This piece joins a lamp's pole to the knuckle that carries its head, and lets the head come off for service.

From below it takes a 3.8 mm steel rod. The rod has a drilled seat on its front, centred 2 mm below its end, for an M2.5 × 3 set screw that must not stand proud. The seat is 2.6 mm wide and 0.2 mm deep before its 118° point. Above sits a fork, 9 mm across at its flat foot, with an M5 thread 8.5 mm deep on the axis. Fork and plug are locked together once and should look like one body.

The load is a 48 N upward pull, plus 27 N mm of bending from the head's weight. Users grip the knuckle to change the height, so it should have no sharp edges. Keep the part below the fork within 10 mm of height, as it adds to the closed lamp. 50,000 are needed a year.

To pass for one body with the fork, the plug is 9 mm across. Its 3.9 mm bore takes the rod and is 7.5 mm deep. The set screw's M2.5 hole is 5.5 mm up, which meets the seat 2 mm below the rod's end. The wall there is 2.55 mm, enough to hold and hide almost the whole 3 mm screw. The rest enters the seat: the screw's 1.5 mm flat point sinks 0.2 + 0.55 × tan 31° = 0.53 mm into the rod, so its outer end lies 1.9 − 0.53 + 3 = 4.37 mm from the axis, inside the body's 4.5 mm radius.

The body is 8.5 mm high, so 1 mm of brass separates bore and stud. The 48 N pull shears it at 48 / (π × 3.9 × 1) = 3.9 MPa.

An M5 stud, 7 mm long, enters the fork's 8.5 mm thread without touching bottom. Its first 1.5 mm are relieved to 3.9 mm, so that the thread can end and the two shoulders close.

C360 brass is turned and threaded from bar, then cross-drilled and tapped. Chamfers of 0.3 mm take off the body's edges, and chrome suits handling.

CAD program (FreeCAD, mm):

```python
"""Top plug."""

import FreeCAD as App
import Part
from FreeCAD import Vector

EDGE = 0.3  # chamfers of turned pieces
KNUCKLE_D, TOP_PLUG_H, SET_SCREW_Z = 9, 8.5, 5.5
SET_SCREW_D = 2.5
TOP_BORE, TOP_BORE_DEEP = 3.9, 7.5
STUD_D, STUD_L, RELIEF_W, RELIEF_DEEP = 5, 7, 1.5, 0.55  # M5 on the top plug

body = Part.makeCylinder(KNUCKLE_D / 2, TOP_PLUG_H)
body = body.makeChamfer(EDGE, [e for e in body.Edges if e.isClosed()])

relief = Part.makeCylinder(
    STUD_D / 2 - RELIEF_DEEP, RELIEF_W, Vector(0, 0, TOP_PLUG_H)
)

stud_z = TOP_PLUG_H + RELIEF_W
stud = Part.makeCylinder(STUD_D / 2, STUD_L - RELIEF_W, Vector(0, 0, stud_z))
stud_rim = [e for e in stud.Edges if e.isClosed() and e.CenterOfMass.z > stud_z + 1]
stud = stud.makeChamfer(RELIEF_DEEP, stud_rim)

bore = Part.makeCylinder(TOP_BORE / 2, TOP_BORE_DEEP)
plug = body.multiFuse([relief, stud]).cut(bore)

set_screw = Part.makeCylinder(
    SET_SCREW_D / 2, KNUCKLE_D, Vector(0, 0, SET_SCREW_Z), Vector(0, -1, 0)
)

result = plug.cut(set_screw).removeSplitter()
Part.show(result)
```
